A robot's round head has a service opening at the back. Its cover also has to hold the loudspeaker and let out sound and warm air.

Take the centre of the head's ball as datum, with y pointing out through the opening. The ball's outer radius is 176. It is cut flat at y 156, with an opening of 65 mm radius in a 3 mm wall. M3 threaded inserts lie in that flat at x and z ±50.9.

The loudspeaker is 52 x 52 mm, weighs 55 g and has four holes on a 42 mm square for 2.9 mm tapping screws. Its flange should bear at y 163, with the cone facing outward.

In use, y points 22 degrees below level. The robot is wiped down with disinfectant. It should look like an unbroken ball from behind. We make ten a year.

To complete the ball, the cover is a shallow dome of the same 176 mm radius, 160 mm across and 20 mm high. Sintered PA12 gives the dome and its inner bosses in one piece, and paint makes it easy to wipe.

A ring 3 mm deep enters the opening with 0.3 mm play all round, so the cover centres itself before the screws go in. The dome is 3 mm thick inside this ring and solid out to the rim, where the four M3 screws sit in counterbores with 2 mm of nylon under their heads.

Four bosses hold the loudspeaker's flange at y 163, with 2.3 mm pilot holes for its screws. In front of the cone are seven slots, 2.5 mm wide and up to 48 mm long, cut to a round outline. They serve as grille and vent. As this side of the head looks slightly down, drips tend to run off rather than in.

The model, in build123d:

```python
"""Back cover."""

import math
from build123d import *

WALL = 3
GAP = 0.3
TONGUE_T = 2.5
HEAD_R = 176
BACK_Y, BACK_OPENING_R, BACK_SCREW_R = 156, 65, 72
SPEAKER_Y, SPEAKER_PITCH = 163, 42
CLEAR = {2.2: 2.6, 2.5: 2.9, 2.9: 3.4, 3: 3.4, 3.5: 4, 4: 4.5, 5: 5.5, 8: 9}  # clearance holes
PILOT = {2.2: 1.7, 2.9: 2.3, 3.5: 2.8}  # for tapping screws in nylon
FRONT = (0, -1, 0)
BACK = (0, 1, 0)
ON = (Align.CENTER, Align.CENTER, Align.MIN)
UNDER = (Align.CENTER, Align.CENTER, Align.MAX)
CUT, KEEP = Mode.SUBTRACT, Mode.INTERSECT


def seat(point, outward):
    """Where a screw's head bears: z points out of the work."""
    return Location(Plane(origin=point, z_dir=outward))


def sunk(places, depth):
    return [place * Pos(0, 0, -depth) for place in places]


def corners(pitch, centre=(0, 0)):
    return [(centre[0] + i * pitch[0] / 2, centre[1] + j * pitch[1] / 2) for i in (-1, 1) for j in (-1, 1)]


BACK_SEATS = [seat((x, BACK_Y + 2, v), BACK) for x, v in corners((BACK_SCREW_R * math.sqrt(2),) * 2)]
SPEAKER_SEATS = [seat((x, SPEAKER_Y - 2, v), FRONT) for x, v in corners((SPEAKER_PITCH, SPEAKER_PITCH))]


def holes(places, d, depth, above=0):
    with Locations(*sunk(places, -above)):
        Cylinder(d / 2, depth + above, align=UNDER, mode=CUT)


def bosses(places, d, length):
    with Locations(*places):
        Cylinder(d / 2, length, align=UNDER)


def rod(start, way, d, length, mode=Mode.ADD):
    with Locations(seat(start, way)):
        Cylinder(d / 2, length, align=ON, mode=mode)


def slot(plane, centre, length, width, angle, depth):
    with BuildSketch(plane) as s:
        with Locations(centre):
            SlotOverall(length, width, rotation=angle)
    extrude(s.sketch, amount=depth, mode=CUT)


def ball(r, y0, y1, mode=Mode.ADD):
    """The part of a ball between two planes square to the y axis."""
    r0, r1 = math.sqrt(r * r - y0 * y0), math.sqrt(max(r * r - y1 * y1, 0))
    with BuildSketch() as s:
        with BuildLine():
            RadiusArc((-r0, y0), (-r1, y1), r)
            Polyline(*[(-r0, y0), (0, y0), (0, y1), (-r1, y1)][:4 if r1 else 3])
        make_face()
    revolve(s.sketch, Axis.Y, mode=mode)


with BuildPart() as room:
    ball(HEAD_R - WALL, BACK_Y - 1, HEAD_R - WALL)
    rod((0, BACK_Y - 1, 0), BACK, 2 * (BACK_OPENING_R - GAP - TONGUE_T), 30, KEEP)
with BuildPart() as p:
    ball(HEAD_R, BACK_Y, HEAD_R)
    rod((0, BACK_Y - 1, 0), BACK, 2 * 80, 30, KEEP)
    rod((0, BACK_Y, 0), FRONT, 2 * (BACK_OPENING_R - GAP), WALL)
    rod((0, BACK_Y, 0), FRONT, 2 * (BACK_OPENING_R - GAP - TONGUE_T), WALL, CUT)
    add(room.part, mode=CUT)
    bosses(sunk(SPEAKER_SEATS, 2), 7, 9)
    holes(sunk(SPEAKER_SEATS, 2), PILOT[2.9], 8)
    holes(BACK_SEATS, CLEAR[3], 2)
    holes(BACK_SEATS, 6.8, 0, above=10)
    for k in range(-3, 4):  # speaker grille and vent
        slot(Plane.XZ.offset(-HEAD_R - 1), (0, 6 * k), 2 * round(math.sqrt(24 ** 2 - (6 * k) ** 2)), 2.5, 0, 8)

result = p.part
```
